The spring of a strut rests on this ring, which screws up and down the body to set the ride height.

- Thread on the body: M62 x 2.
- On top lies a needle thrust bearing, 75 mm inside, 100 mm outside and 6 mm high. It must be centred.
- On the bearing stands the coil spring, 78 mm inside, of 15.5 mm wire. It must be centred within 2 mm.
- The spring pushes down with up to 18.4 kN. The ring is turned with the wheel hanging, against 7.5 kN and about 45 Nm of friction.
- A hook spanner must get a grip from any side.
- A second ring, 98 mm across, is jammed against the underside to lock the setting.
- Mud, salt and stones.
- 20,000 a year, for a product where mass counts.

One turned piece does three jobs: nut, bearing seat and pilot. Aluminium 6061-T6 saves mass, and black anodising protects it from salt.

The flange is 102 mm across and 8 mm thick, so it covers the bearing except at the notches. The spring's load acts about 9.4 mm outside the pilot. That bends the flange's root with 18,400 × 9.4 / 235 = 736 Nmm per mm, or 69 MPa, a quarter of the alloy's yield.

The pilot is 74.8 mm across and 16 mm high: 6 mm pass through the bearing and 10 mm enter the spring, with a 2 mm chamfer to lead it on. The thread runs through the full 24 mm.

Eight notches, 10 mm wide and 6 mm deep, give the spanner a new grip every 45°. They stop 7.6 mm short of the pilot, so the flange's root stays whole, and their 2.5 mm corner radii ease the stress there.

CAD program (CadQuery, mm):

```python
"""Seat collar."""

import cadquery as cq

EDGE = 0.5  # edge break
SLEEVE_M = 62
THRUST_BORE = 75
THRUST_H = 6
PILOT_D, PILOT_H = THRUST_BORE - 0.2, THRUST_H + 10  # centres bearing and spring
SEAT_COLLAR_D = 102
SEAT_COLLAR_T = 8
NOTCHES, NOTCH_W, NOTCH_DEPTH = 8, 10, 6
NOTCH_R = 2.5  # round corners

d = SEAT_COLLAR_D
thick = SEAT_COLLAR_T
pilot = PILOT_H

piece = (
    cq.Workplane("XY")
    .circle(d / 2)
    .extrude(thick)
    .edges("%CIRCLE")
    .chamfer(EDGE)
    .faces(">Z")
    .workplane()
    .circle(PILOT_D / 2)
    .extrude(pilot)
    .faces(">Z")
    .edges()
    .chamfer(2)
    .faces(">Z")
    .workplane()
    .hole(SLEEVE_M)
)

# for a hook spanner
notches = (
    cq.Workplane("XY")
    .polarArray(d / 2, 0, 360, NOTCHES)
    .rect(2 * NOTCH_DEPTH, NOTCH_W)
    .extrude(thick)
    .edges("|Z")
    .fillet(NOTCH_R)
)

result = piece.cut(notches)
```
